The monitor's 6 mm cable comes up from the bench and needs something to lie in beside the machine's column, so that it doesn't swing into the work. The operator should be able to lift it out without tools.

You have one M4 thread in a vertical plate to fix to. Taking that thread as the datum, the plate is 40 mm wide and ends 15 mm below it, and the monitor's arm starts 16 mm above it. The cable should hang about 10 mm out from the plate. Reckon with a 20 N downward tug when somebody catches the cable. It's in plain view and gets touched. Quantity: 300 a year.

A strip of 304 stainless, 14 mm wide and 1.5 mm thick, is enough. It needs no coating where the cable rubs. It is laser-cut and bent twice. Square corners and sharp laser-cut edges can cut a hand or the cable's jacket, so the four corners are rounded to 3 mm, and all edges are deburred by about 0.3 mm while the strip is still flat.

The flat leg lies on the plate with a 4.5 mm hole for the M4 screw and ends 7 mm above it, 9 mm below the arm. Underneath, the strip leaves the plate at 45°, turns up again 11 mm out, and ends in a short lip. The cable lies in this V, about 24 mm below the screw. The lip rises nearly 3 mm above the cable's centre, so it cannot roll out, while the gap of 16 mm to the flat leg lets it be lifted out by hand.

A 20 N tug acts 11 mm from the plate: 220 N mm over 14 x 1.5² / 6 = 5.25 mm³ gives 42 MPa, far below what bends this steel for good.

The model, in build123d:

```python
"""Cable hook."""

import math
from build123d import *

LEFT = Vector(-1, 0, 0)
REAR = Vector(0, 1, 0)
UP = Vector(0, 0, 1)
CLEARANCE = {3: 3.4, 4: 4.5, 5: 5.5, 6: 6.6, 8: 9}


def at_y(y):
    """The plane across Y; a sketch on it has x to the right and z up."""
    return Plane.XZ.offset(-y)


def facing(point, way):
    return Plane(tuple(point), z_dir=way).location


def outline(*corners):
    """A face through corners (x, y) or (x, y, radius)."""
    points, runs = [Vector(c[0], c[1]) for c in corners], []
    for k, corner in enumerate(corners):
        here = points[k]
        back, on = (points[k - 1] - here).normalized(), (points[(k + 1) % len(points)] - here).normalized()
        radius, half = (corner[2] if len(corner) > 2 else 0), math.radians(back.get_angle(on)) / 2
        leg = radius / math.tan(half)
        runs.append((here + back * leg, here + (back + on).normalized() * (radius / math.sin(half) - radius), here + on * leg) if radius else (here,))
    edges = []
    for run, after in zip(runs, runs[1:] + runs[:1]):
        if len(run) == 3:
            edges.append(Edge.make_three_point_arc(*run))
        if (after[0] - run[-1]).length > 1e-6:
            edges.append(Edge.make_line(run[-1], after[0]))
    face = Face(Wire(edges))
    return face if face.normal_at().Z > 0 else -face


def folded(thick, radius, *line):
    """The section of sheet that is bent along the line and lies on its left."""
    points = [Vector(*p) for p in line]
    lefts = [UP.cross((b - a).normalized()) for a, b in zip(points, points[1:])]
    near, far = [line[0]], [tuple(points[0] + lefts[0] * thick)[:2]]
    for point, before, after in zip(points[1:], lefts, lefts[1:]):
        turns_left, mitre = before.cross(after).Z > 0, point + (before + after) * (thick / (1 + before.dot(after)))
        near.append((point.X, point.Y, radius + thick * turns_left))
        far.append((mitre.X, mitre.Y, radius + thick * (not turns_left)))
    return outline(*near, line[-1], tuple(points[-1] + lefts[-1] * thick)[:2], *reversed(far))


def profile(*corners):
    """A half section (radius, z) to be revolved about Z."""
    return Plane.XZ * outline(*corners)


def drill(points, into, *wall):
    """Holes at the points, whose wall runs through (diameter, depth)."""
    tool = Solid.revolve(profile((0, 0), *((d / 2, -depth) for d, depth in wall), (0, -wall[-1][1])), 360, Axis.Z)
    with Locations(*(facing(point, -into) for point in points)):
        add(tool, mode=Mode.SUBTRACT)


def holes(d, points, into, depth):
    drill(points, into, (d, 0), (d, depth))


def cleared(size, points, into, depth):
    holes(CLEARANCE[size], points, into, depth)


with BuildPart() as hook:
    # All edges are deburred by about 0.3 before bending; that is left out here
    extrude(at_y(-7) * folded(1.5, 1.5, (-19, -22), (-11, -30), (0, -19), (0, 7)), 14, REAR)
    fillet([edge for edge in hook.edges() if abs(edge.length - 1.5) < 0.01], 3)  # the strip's four corners, whose edges are as long as it is thick
    cleared(4, [(0, 0, 0)], LEFT, 1.5)

result = hook.part
```
